- Lower shell of a 3 m uncrewed survey boat; it floats 209 kg, including 50 kg on a deck 0.8 m up.
- Datum: mid-length (y aft), centre line (x to port), ground under the skegs (z).
- Deck skirt outside the rim: lower edge z = 356, 6.75 mm thick, outer half-breadth 118 at y = -1300, 492 at -370, 908 at 860. It is bonded with adhesive, 2 mm thick at the hull's upper edge and 5 mm at the skirt's lower edge along the sides, and at least 3 mm at the transom, and held by 29 screws.
- Two thrusters at x = ±500: flat seats at z = 262 round y = 1034, four M8 inserts on 120 × 76, a 40 mm cable passage. Nozzles are 208 mm across, on axes at z = 120. Thrust is 200 N each.
- Two skegs: four M8 inserts 100 apart round y = 705, at x = 462 and -538.
- Inserts have 15.8 mm shanks in aluminium plates inside.
- Side brackets: two inserts 80 apart at x = ±888, y = 975.
- Sounder (22 mm thread) at y = 400; drain (22 mm spigot, three M4) at y = -395.
- Salt water, sun, slipways. 20 a year.

Fifty kilograms that high would roll a narrow hull over, so the section has three: a centre hull with its keel at z = 160, and two side hulls reaching down to about z = 200 near x = ±800. The tunnels between them give the thrusters their flat roofs at z = 262, 38 mm above the nozzles.

At 20 a year I form it in one piece from ASA sheet over a one-sided tool, to a 6 mm wall. ASA stands sun and salt without paint. For release every wall opens one way, with 4 degrees of draft at the rim, and the creases are well rounded so that the sheet doesn't thin there.

The rim rises to z = 378, which gives a 22 mm lap inside the skirt. Insert holes are 19 mm: the 1.6 mm ring round each shank takes up drilling errors and the plastic's growth against the aluminium behind it. The 3.4 mm seam pilots are drilled through the deck's own holes, so both rows match.

The part in CadQuery (millimetres):

```python
"""Hull."""

import math

import cadquery as cq

LENGTH = 3000
SIDES = (1, -1)  # port, starboard
DECK_TOP = 800  # the flat of the spine
DECK_EDGE = 356  # lower edge of the deck's skirt
HULL_EDGE = 378  # upper edge of the hull, inside the skirt
KEEL_Z, CHINE_Z, FLOAT_Z = 160, 235, 200  # of the centre hull, and the bottom of the side hulls
TUNNEL_Z = 262  # roof of the tunnels between the hulls; it lies under water and keeps air from the propellers
DECK_WALL, HULL_WALL = 6.75, 6
GLUE_LINE = 2  # between the hull's edge and the skirt
TRANSOM_GAP = 3  # the least glue line across the transom; it takes up what the two shells differ in length
DRAFT = 4
RUN_ON = 40  # each skin runs on past its trim line, as on its tool
DECK_RAKE, HULL_RAKE = 14.5, 6  # of the transoms
STATIONS = 72
RIM = [(-1470, 6, 392), (-1300, 118, 397), (-1140, 213, 400), (-960, 302, 400), (-780, 371, 400), (-580, 430, 400), (-370, 492, 400), (-150, 571, 400),
       (80, 674, 400), (330, 808, 400), (460, 863, 400), (600, 894, 400), (860, 908, 400), (1200, 897, 400), (1540, 870, 400)]  # skirt, with its knuckle
CROWN = [(-1470, 0, 396), (-1340, 0, 442), (-1050, 0, 536), (-700, 0, 660), (-430, 0, 756), (-200, 0, DECK_TOP), (1540, 0, DECK_TOP)]
SHOULDER = [(-1470, 2, 396), (-1340, 42, 440), (-1050, 125, 528), (-700, 215, 645), (-430, 283, 746), (-200, 320, DECK_TOP), (1540, 340, DECK_TOP)]
SPINE = [(-1470, 3, 395), (-1340, 74, 436), (-1210, 138, 466), (-1080, 198, 496), (-940, 247, 532), (-670, 315, 622), (-400, 355, 726), (-220, 380, 768), (0, 408, 788),
         (480, 450, DECK_TOP), (780, 467, DECK_TOP), (1080, 473, DECK_TOP), (1540, 470, DECK_TOP)]
VALLEY = [(-1470, 4, 394), (-1330, 88, 418), (-1180, 168, 428), (-1020, 242, 440), (-850, 298, 456), (-690, 340, 478), (-520, 380, 505), (-350, 414, 535), (-160, 453, 565),
          (230, 542, 622), (460, 596, 642), (720, 642, 657), (1000, 663, 665), (1540, 668, 670)]
WING = [(-1470, 5, 393), (-1330, 94, 408), (-1180, 180, 414), (-1020, 258, 420), (-830, 326, 428), (-650, 376, 442), (-470, 427, 460), (-280, 489, 483), (-90, 560, 510),
        (100, 646, 540), (310, 752, 572), (420, 802, 589), (530, 833, 603), (770, 856, 630), (1050, 860, 642), (1540, 852, 650)]
DECK_BLENDS = (300, 300, 18, 14, 20, 22)  # how far each crease is rounded to either side; the sheet needs these radii
KEEL = [(-1440, 0, 336), (-1350, 0, 296), (-1200, 0, 244), (-1000, 0, 200), (-750, 0, 170), (-480, 0, KEEL_Z), (1540, 0, KEEL_Z)]
GARBOARD = [(-1440, 4, 337), (-1350, 22, 298), (-1200, 36, 246), (-1000, 44, 201), (-750, 52, 170), (-480, 60, KEEL_Z), (1540, 60, KEEL_Z)]
CHINE = [(-1440, 6, 338), (-1350, 46, 308), (-1200, 118, 282), (-1000, 200, 260), (-750, 250, 242), (-480, 260, CHINE_Z), (1540, 260, CHINE_Z)]
TUNNEL_IN = [(-500, 296, 256), (-300, 318, 264), (-100, 335, 270), (250, 332, 266), (420, 330, TUNNEL_Z), (1540, 330, TUNNEL_Z)]
TUNNEL_OUT = [(-500, 332, 278), (-300, 372, 286), (-100, 430, 292), (200, 570, 286), (420, 665, TUNNEL_Z), (600, 675, TUNNEL_Z), (1540, 675, TUNNEL_Z)]
FLOAT_IN = [(-500, 368, 300), (-300, 418, 303), (-100, 480, 305), (150, 615, 300), (270, 690, 288), (360, 738, 244), (450, 752, 212), (620, 748, FLOAT_Z), (1540, 735, FLOAT_Z)]
FLOAT_OUT = [(-500, 404, 320), (-300, 462, 321), (-100, 530, 321), (150, 672, 312), (270, 752, 294), (360, 804, 248), (450, 836, 218), (620, 860, 208), (950, 860, 208), (1540, 836, 208)]
HULL_BLENDS = (30, 26, 50, 65, 65, 55, 55, 32)
HULL_KNUCKLE = 342
NOSE = (-1180, -1390)  # between these stations the creases run out into a round nose
RIM_SCREW_Y, RIM_SCREW_Z = [250 * k - 1150 for k in range(11)], 367  # through skirt, sealant and hull, under the rail
TRANSOM_SCREW_X = [250 * k - 750 for k in range(7)]  # at the same height
RIM_PILOT = 3.4
PANEL_THREAD = 22  # M22 x 1.5
BRACKET_AT = (888, 975)
BRACKET_BOLTS = [(0, -40), (0, 40)]
BULKHEAD_Y, PLY = (-446, 480, 1320), 6  # forward faces
DRAIN_Y = BULKHEAD_Y[0] + PLY + 45  # a garboard drain, at the bilge's lowest point as the boat stands ashore
DRAIN_HOLE = 24
DRAIN_BOLTS = [(19 * math.cos(math.radians(a)), 19 * math.sin(math.radians(a))) for a in (90, 210, 330)]
INSERT_D = 16
INSERT_HOLE = INSERT_D + 3  # adhesive fills the ring round each insert, and takes up the drilling's error and the hull's growth with heat
SKEG_Y = 705
SKEG_FLANGE, SKEG_BOLTS = (38, 25), [(0, 100 * k - 150) for k in range(4)]  # from the bolts to the middle of the blade, and to the flange's edge
POD_X = 500
POD_Y = 1080
STRUT_Z = -46
FOOT_BOLTS = [(60 * i, 38 * j) for i in SIDES for j in SIDES]
CABLE_HOLE = 40
STRUT_Y = POD_Y + STRUT_Z
SOUNDER_Y = 400  # near the centre of mass, and clear of the ground ashore
FLIP = cq.Location((0, 0, 0), (1, 0, 0), 180)


def fair(line, y):
    """Where a line passes station y, as half-breadth + height * 1j, on a curve that never overshoots its points."""
    k = min(max(sum(point[0] < y for point in line) - 1, 0), len(line) - 2)
    h = line[k + 1][0] - line[k][0]
    t = (y - line[k][0]) / h

    def value(i):
        before, here, after = ((line[n + 1][i] - line[n][i]) / (line[n + 1][0] - line[n][0]) for n in (max(k - 1, 0), k, min(k + 1, len(line) - 2)))
        p, q = (2 * a * here / (a + here) if a * here > 0 else 0 for a in (before, after))
        return line[k][i] + h * t * (here * t * (3 - 2 * t) + (1 - t) * (p * (1 - t) - q * t))

    return complex(value(1), value(2))


def ease(y, start, end):
    t = min(max((y - start) / (end - start), 0), 1)
    return t * t * (3 - 2 * t)


def rim(y, inward):
    """Half-breadth of a line that runs that far inside the skirt's lower edge."""
    return fair(RIM, y).real - inward * math.hypot(1, (fair(RIM, y + 20).real - fair(RIM, y - 20).real) / 40)


def nosed(corners, y, foot):
    """Toward the stem the corners move onto a quarter ellipse that stands on the point foot."""
    step, share = math.radians(90 - DRAFT) / (len(corners) - 0.5), ease(y, *NOSE)
    rounded = [complex(foot.real * math.sin(k * step), (corners[0].imag - foot.imag) * math.cos(k * step)) / math.cos(step / 2) + foot.imag * 1j for k in range(len(corners))]
    return [c + (r - c) * share for c, r in zip(corners, rounded)]


def deck_corners(y):
    def skirt(z):
        return complex(rim(y, (z - DECK_EDGE) * math.tan(math.radians(DRAFT))), z)

    corners = [fair(line, y) for line in (CROWN, SHOULDER, SPINE, VALLEY, WING)] + [skirt(fair(RIM, y).imag)]
    return nosed(corners, y, skirt(HULL_EDGE + 3)) + [skirt(DECK_EDGE - RUN_ON)]


def hull_corners(y):
    def band(z):
        return complex(rim(y, DECK_WALL + GLUE_LINE + (2 * HULL_EDGE - DECK_EDGE - z) * math.tan(math.radians(DRAFT))), z)

    chine, knuckle = fair(CHINE, y), band(HULL_KNUCKLE)
    side = [chine + (knuckle - chine) * k / 5 for k in range(1, 5)]  # forward, tunnel and side hull run out into the flared side
    wing = [s + (fair(line, y) - s) * ease(y, -500, -250) for s, line in zip(side, (TUNNEL_IN, TUNNEL_OUT, FLOAT_IN, FLOAT_OUT))]
    return nosed([fair(KEEL, y), fair(GARBOARD, y), chine, *wing, knuckle], y, band(HULL_KNUCKLE + 10)) + [band(HULL_EDGE + RUN_ON)]


def tilted(y, z, way, lean):
    return cq.Plane((0, y, z), (-way, 0, 0), (0, way * math.cos(math.radians(lean)), math.sin(math.radians(lean))))


class Skin:
    def __init__(self, corners, blends, up, wall, ends):
        self.corners, self.blends, self.up, self.wall = corners, blends, up, wall
        self.ends = ends  # the planes of nose and transom, each with the radius of its edge


DECK = Skin(deck_corners, DECK_BLENDS, 1, DECK_WALL, ((tilted(-1438, DECK_EDGE, -1, DRAFT), 23), (tilted(LENGTH / 2, DECK_EDGE, 1, DECK_RAKE), 22)))
HULL_END = LENGTH / 2 - (HULL_EDGE - DECK_EDGE) * math.tan(math.radians(DECK_RAKE)) - (DECK_WALL + TRANSOM_GAP) / math.cos(math.radians(DECK_RAKE))
HULL = Skin(hull_corners, HULL_BLENDS, -1, HULL_WALL, ((tilted(-1410, HULL_EDGE, -1, -DRAFT), 29), (tilted(HULL_END, HULL_EDGE, 1, -HULL_RAKE), 40)))


def on_section(skin, strip, t, y):
    """A point of the section at y. Even strips are the rounded creases, odd ones the facets between; t runs across."""
    c = skin.corners(y)
    c.append(-c[1].conjugate())

    def tangent_point(k, toward):
        if k == len(skin.blends):
            return c[k]
        room = 0.48 * min(abs(c[k - 1] - c[k]), abs(c[k + 1] - c[k]))
        return c[k] + (c[toward] - c[k]) / abs(c[toward] - c[k]) * (skin.blends[k] ** -4 + room ** -4) ** -0.25

    k = strip // 2
    if strip % 2:
        return tangent_point(k, k + 1) * (1 - t) + tangent_point(k + 1, k) * t
    a, b = tangent_point(k, k - 1), tangent_point(k, k + 1)
    turn = (b - c[k]) / (c[k] - a)
    weights = ((1 - t) ** 2, 2 * t * (1 - t) * math.cos(math.atan2(turn.imag, turn.real) / 2), t * t)
    return (a * weights[0] + c[k] * weights[1] + b * weights[2]) / sum(weights)


def on_skin(skin, strip, t, y):
    """That point in space, and the outward normal there."""
    p = on_section(skin, strip, t, y)
    across, along = on_section(skin, strip, t + 1e-4, y) - p, (on_section(skin, strip, t, y + 0.01) - p) * 100
    out = across / abs(across) * 1j * skin.up
    return cq.Vector(p.real, y, p.imag), cq.Vector(out.real, -(along * out.conjugate()).real, out.imag).normalized()


def seat(skin, x, y):
    """The place on a skin at x, y, with z pointing out of the boat and y aft."""
    low, high = 0, 2 * len(skin.blends)
    for _ in range(40):
        middle = (low + high) / 2
        low, high = (middle, high) if on_section(skin, int(middle), middle % 1, y).real < abs(x) else (low, middle)
    point, normal = (cq.Vector(v.x * math.copysign(bool(x), x), v.y, v.z) for v in on_skin(skin, int(low), low % 1, y))
    return cq.Location(cq.Plane(point, cq.Vector(0, 1, 0).cross(normal), normal))


def on_skirt(side, y, z):
    """The place on the deck's skirt at that station and height."""
    strip = 2 * len(DECK.blends) - 1
    top, foot = (on_section(DECK, strip, t, y).imag for t in (0, 1))
    point, normal = (cq.Vector(side * v.x, v.y, v.z) for v in on_skin(DECK, strip, (top - z) / (top - foot), y))
    return cq.Location(cq.Plane(point, normal=normal))


def transom(skin, x, z):
    plane = skin.ends[1][0]
    return cq.Location(plane) * cq.Location((-x, (z - plane.origin.z) / plane.yDir.z, 0))


def skin_lines(skin):
    """For each strip, five fore-and-aft lines of (point, normal), which end where the rounded edges of nose and transom begin."""
    def end(strip, t, plane, radius):
        y = plane.origin.y - math.copysign(radius, plane.origin.y)
        for _ in range(20):
            p, n = on_skin(skin, strip, t, y)
            y -= ((p - n * radius - plane.origin).dot(plane.zDir) + radius) * plane.zDir.y
        return y

    def line(strip, t):
        bow, stern = (end(strip, t, *e) for e in skin.ends)
        return [on_skin(skin, strip, t, bow + (stern - bow) * k / STATIONS) for k in range(STATIONS + 1)]

    strips = []
    for strip in range(2 * len(skin.blends)):
        strips.append([strips[-1][-1] if strips and not j else line(strip, j / 4) for j in range(5)])
    return strips


def loft_faces(wires):
    """The lofted faces through the wires, without flat ends."""
    return [face for face in cq.Solid.makeLoft(wires).Faces() if face.geomType() != "PLANE"]


def body(skin, strips, inset=0):
    """The solid that lies that far inside a skin: lofts for nose, length and transom, between two flat ends."""
    def wire(place):
        half = [[place(line) for line in strip] for strip in strips]
        other = [[cq.Vector(-p.x, p.y, p.z) for p in run[::-1]] for run in half[:0:-1]]
        half[0][0] = other[-1][-1]
        edges = [cq.Edge.makeSpline(run, parameters=[0, 1, 2, 3, 4]) for run in other + half]
        return cq.Wire.assembleEdges(edges + [cq.Edge.makeLine(half[-1][-1], other[0][0])])

    def rounded(row, plane, radius, share):
        def place(line):
            p, n = line[row]
            turn = math.acos(n.dot(plane.zDir))
            return p - n * radius + (n * math.sin(turn * (1 - share)) + plane.zDir * math.sin(turn * share)) * ((radius - inset) / math.sin(turn))
        return wire(place)

    length = [wire(lambda line: line[row][0] - line[row][1] * inset) for row in range(STATIONS + 1)]
    ends = [[length[row]] + [rounded(row, *e, k / 6) for k in range(1, 7)] for row, e in zip((0, STATIONS), skin.ends)]
    faces = [face for wires in [length[k:k + 5] for k in range(0, STATIONS, 4)] + ends for face in loft_faces(wires)]
    return cq.Solid.makeSolid(cq.Shell.makeShell(faces + [cq.Face.makeFromWires(wires[-1]) for wires in ends])).fix()


def trimmed(skin, strips, inset, z):
    """That solid, cut off above a height, and the face of the cut."""
    parts = body(skin, strips, inset).split(cq.Face.makePlane(2 * LENGTH, 2 * LENGTH, (0, 0, z), (0, 0, 1)))
    half = min(parts.Solids(), key=lambda solid: solid.Center().z)
    return half, max(half.Faces(), key=lambda face: face.Center().z)


def shell(skin, z):
    """A skin and its inner face, joined by the edge that is trimmed at that height."""
    strips = skin_lines(skin)
    halves = [trimmed(skin, strips, inset, z) for inset in (0, skin.wall)]
    edge = cq.Face.makeFromWires(halves[0][1].outerWire(), [halves[1][1].outerWire()])
    faces = [face for half, cut in halves for face in half.Faces() if not face.isSame(cut)]
    return cq.Solid.makeSolid(cq.Shell.makeShell(faces + [edge])).fix()


STRUTS = [cq.Location((side * POD_X, STRUT_Y, TUNNEL_Z)) * FLIP for side in SIDES]
BEARER_INSERTS = [(x, STRUT_Y + y) for x, y in FOOT_BOLTS] + [(-SKEG_FLANGE[0], SKEG_Y + y) for _, y in SKEG_BOLTS]
BRACKETS = [seat(HULL, side * BRACKET_AT[0], BRACKET_AT[1]) for side in SIDES]
INSERTS = ([cq.Location((side * POD_X + x, y, TUNNEL_Z)) * FLIP for side in SIDES for x, y in BEARER_INSERTS]
           + [bracket * cq.Location((x, y, 0)) for bracket in BRACKETS for x, y in BRACKET_BOLTS])  # on the hull's outer face
RIM_SCREWS = [on_skirt(side, y, RIM_SCREW_Z) for side in SIDES for y in RIM_SCREW_Y]
TRANSOM_SCREWS = [transom(DECK, x, RIM_SCREW_Z) for x in TRANSOM_SCREW_X]
SEAM_SCREWS = RIM_SCREWS + TRANSOM_SCREWS
DRAIN_SEAT = seat(HULL, 0, DRAIN_Y)
THROUGH = 12
HULL_HOLES = ([(place, INSERT_HOLE, THROUGH + 4) for place in INSERTS] + [(strut, CABLE_HOLE, 2 * THROUGH) for strut in STRUTS]
              + [(seat(HULL, 0, SOUNDER_Y), PANEL_THREAD + 0.5, THROUGH + 6), (DRAIN_SEAT, DRAIN_HOLE, THROUGH + 6)]
              + [(DRAIN_SEAT * cq.Location((x, y, 0)), 4.5, THROUGH) for x, y in DRAIN_BOLTS])
SEAM_PILOTS = [(screw * cq.Location((0, 0, -DECK_WALL - GLUE_LINE)), RIM_PILOT, THROUGH + 4) for screw in SEAM_SCREWS]


def drills(holes):
    return [cq.Solid.makeCylinder(d / 2, depth + 2, cq.Vector(0, 0, -depth)).moved(place) for place, d, depth in holes]


hull = (
    cq.Workplane(obj=shell(HULL, HULL_EDGE))
    .cut(cq.Workplane().newObject(drills(HULL_HOLES + SEAM_PILOTS)))
)

result = hull
```
